Please draw the lower clamp plate for a low-cost quadcopter frame. Four arms, each 5 mm thick and about 9 mm wide, lie on it along diagonals 46.5° from the cross axis. Eight M3 button-head screws come up through it and the arms into a 2 mm deck: six into nuts with 1 mm heads on top, the rear outer two into posts.

From the frame centre, the screws stand at (±3.9, ±3.3) and (±16.6, ±16.7) mm. Their heads, 5.7 mm across, bear on the underside. Screws into nuts are 10 mm long and end flush.

When a motor pulls up, its arm levers down on this plate at the inner screw: 14 N in flight, 213 N in a hard landing on one arm. A battery hangs below on a strap round the frame's middle, side to side. The plate gets wet grass and grit. Keep it light and cheap; 500 a year.

The plate only has to join eight screws, so it is an X with a leg under each arm. Phenolic laminate is light and cheap, and a router cuts it without tooling.

Thickness follows from the screw: 10 mm less arm 5, deck 2 and nut 1 leaves 2 mm. The holes are 3.2 mm. Each leg ends in a 4.8 mm radius round its outer screw, which leaves 3.2 mm of sheet beside the hole and seats the whole 5.7 mm head.

Bending is worst near the centre, so the notches between the front legs and between the rear legs are rounded to 8 mm. The sides draw in to a waist about 19 mm wide, which locates the battery strap. A 0.4 mm chamfer on both faces keeps the edges from cutting it.

Flight is easy. In the hard landing I estimate 125 MPa, above what weak grades of this laminate bear, so that case needs a test.

CAD program (build123d, mm):

```python
"""Brace plate."""

import math
from build123d import *

PLATE_T = 2
PLATE_CHAMFER = 0.4
M3_CLEAR = 3.2
ARM_ANGLE = 46.5  # from the x axis: a slightly stretched X
INNER_BOLT = (3.9, 3.3)
BOLT_PITCH = 18.5  # inner to outer bolt, along the arm
BRACE_EAR_R = 4.8
BRACE_NOTCH = (0, 7.5, 8)  # between the front and between the rear legs, well rounded against the bending of a landing
BRACE_WAIST = (8, 0, 4)


def along_arm(distance):
    """The point of the rear right arm's centre line at that distance from its inner bolt."""
    a = math.radians(ARM_ANGLE)
    return INNER_BOLT[0] + distance * math.cos(a), INNER_BOLT[1] + distance * math.sin(a)


def pair(point):
    return [(-point[0], point[1]), point]


def four(point):
    """Front left, front right, rear left, rear right."""
    return pair((point[0], -point[1])) + pair(point)


OUTER_BOLT = along_arm(BOLT_PITCH)


def ear(before, centre, radius, after):
    """The corner between two others whose rounding has the given centre."""
    sides = []
    for corner, turn in ((before, -1), (after, 1)):
        way = Vector(centre) - Vector(corner[:2])
        sides.append(Axis(corner[:2], way.rotate(Axis.Z, turn * math.degrees(math.asin(radius / way.length)))))
    tip = sides[0].intersect(sides[1])
    return tip.X, tip.Y, radius


def both_halves(right):
    """Corners of a plate that is symmetric about the y axis, from those of its right half."""
    return right + [(-x, y, r) for x, y, r in reversed(right) if x]


def profile(corners):
    """A sketch through corners (x, y, radius)."""
    with BuildSketch() as sketch:
        with BuildLine():
            FilletPolyline([c[:2] for c in corners], radius=[c[2] for c in corners], close=True)
        make_face()
    return sketch.sketch


def rims(part):
    """The outline's edges on the top and bottom faces."""
    return [edge for face in part.faces().filter_by(Plane.XY) for edge in face.outer_wire().edges()]


rear = [ear(BRACE_WAIST, OUTER_BOLT, BRACE_EAR_R, BRACE_NOTCH), BRACE_NOTCH]
front = [(x, -y, r) for x, y, r in reversed(rear)]
with BuildPart() as plate:
    extrude(profile(both_halves([*front, BRACE_WAIST, *rear])), amount=PLATE_T, dir=(0, 0, 1))
    chamfer(rims(plate.part), PLATE_CHAMFER)
    with Locations(four(INNER_BOLT) + four(OUTER_BOLT)):
        Hole(M3_CLEAR / 2)

result = plate.part
```
